A patient module rests in a cup above the rear of a cart's top shelf. Design the support between them. Datum: midway between the front pair of shelf screws, on the shelf's top surface; y rearward, z up.

- Shelf: 4.2 mm screws at (±12, 0) and (±12, 17), driven from above.
- Cup: four bosses for 4.2 mm screws, 73 apart across and 24 along. Their end plane is centred at y 18, z 104 and rises 18 degrees toward the rear.
- Ten leads hang through the cup's floor in a row 60 wide, and must be free to swing out rearward.
- The recorder's rear face is at y -50. Keep clear of its sockets, whose nearest openings begin at x -41 and x 23 and reach up to z 84, and of a battery drawn out rearward between x 45 and 105, z 60 to 96.

A tug on the leads, at z 116, may reach 50 N in any direction. 5,000 a year.

The sockets leave a gap from -41 to 23 mm, so the upright has to be narrow, and it must then be stiff. I use 4 mm S355 sheet, laser cut, bent with a 4 mm inside radius and powder coated. A moulded bracket of that width would need deep ribs in the same gap.

The upright is 44 mm wide. The foot is weakest across its front screw holes, where 35 mm is left. A 50 N rearward pull about 114 mm above it gives 50 x 114 / (35 x 4² / 6) = 61 MPa, far below yield.

The top plate slopes 18 degrees to meet the cup's bosses. It is 86 mm wide, which holds all four screws and leaves 2 mm beside the battery's path. A 60.5 mm opening runs out through its rear edge, so the leads hang through a fork and can swing out. Two 9 mm holes let a driver through to the foot's front screws; the rear pair is reached through the fork.

The part in FreeCAD (millimetres):

```python
"""Holder arm.

The origin lies midway through the sheet, where the lines of foot and upright meet: 16 in front of the brief's datum and 2 above it.
SHELF_Z, POD_AT, ARM_Y and ARM_SCREWS count from the cart's own origin, from which that datum is at y 222, z 931.
"""

from math import radians, tan
import FreeCAD as App
import Part
from FreeCAD import Vector


def pair(*spots):
    """Each spot on the left and on the right."""
    return [(side * x, *rest) for x, *rest in spots for side in (-1, 1)]


CLEAR = 4.5
SHELF_Z = 913
RAIL_H = 18
POD_AT = (236, 1047)
POD_TILT = 18
POD = App.Placement(Vector(0, *POD_AT), App.Rotation(Vector(1, 0, 0), POD_TILT))
CUP_SCREWS = pair((36.5, -12), (36.5, 12))
CUP_BOSS = 12.5
CUP_WINDOW = 60.5
ARM_W, ARM_PLATE, ARM_T, ARM_Y, ARM_SCREWS = 44, 86, 4, 206, pair((12, 222), (12, 239))
ARM = App.Placement(Vector(0, ARM_Y, SHELF_Z + RAIL_H + ARM_T / 2), App.Rotation())
ARM_TOP = ARM.inverse() * POD * App.Placement(Vector(0, 0, -CUP_BOSS - ARM_T), App.Rotation())  # the underside of the plate that carries the cup


def round_edges(solid, radius, corners):
    """Fillet the edges along X whose midpoints are the given corners."""
    edges = [e for e in solid.Edges if any(e.CenterOfMass.distanceToPoint(c) < 0.001 for c in corners)]
    return solid.makeFillet(radius, edges)


def rounded_plate(width, length, y, radius):
    """Plate centred on (0, y), with its upright edges rounded."""
    box = Part.makeBox(width, length, ARM_T, Vector(-width / 2, y - length / 2, 0))
    return box.makeFillet(radius, [e for e in box.Edges if e.BoundBox.ZLength > ARM_T / 2])


# bent sheet: foot, upright and the slope under the cup
half = ARM_T / 2
slope = tan(radians(POD_TILT))
end_over = ARM_TOP.multVec(Vector(0, 19, ARM_T))
end_under = ARM_TOP.multVec(Vector(0, 19, 0))
outer = [
    Vector(0, -half, -half),
    Vector(0, -half, end_over.z - (end_over.y + half) * slope),
]
inner = [
    Vector(0, half, end_under.z - (end_under.y - half) * slope),
    Vector(0, half, half),
]
outline = [Vector(0, 40, -half), *outer, end_over, end_under, *inner, Vector(0, 40, half)]
profile = Part.Face(Part.makePolygon([p + Vector(-ARM_W / 2, 0, 0) for p in outline + outline[:1]]))
strip = profile.extrude(Vector(ARM_W, 0, 0))
strip = round_edges(strip, 2 * ARM_T, outer)
strip = round_edges(strip, ARM_T, inner)

plate = rounded_plate(ARM_PLATE, 48, -4, 4)
plate.Placement = ARM_TOP

foot_holes = [
    Part.makeCylinder(CLEAR / 2, 2 * ARM_T, Vector(x, y - ARM_Y, -ARM_T))
    for x, y in ARM_SCREWS
]

# the leads hang through its fork
window = rounded_plate(CUP_WINDOW, 40, 15, 3)

# a driver reaches the foot's screws
driver_holes = [Part.makeCylinder(4.5, ARM_T, Vector(x, -19, 0)) for x, y in ARM_SCREWS[:2]]

cup_holes = [Part.makeCylinder(CLEAR / 2, ARM_T, Vector(x, y, 0)) for x, y in CUP_SCREWS]

openings = window.multiFuse(driver_holes + cup_holes)
openings.Placement = ARM_TOP

result = strip.fuse(plate).cut(Part.makeCompound(foot_holes)).cut(openings).removeSplitter()
Part.show(result)
```
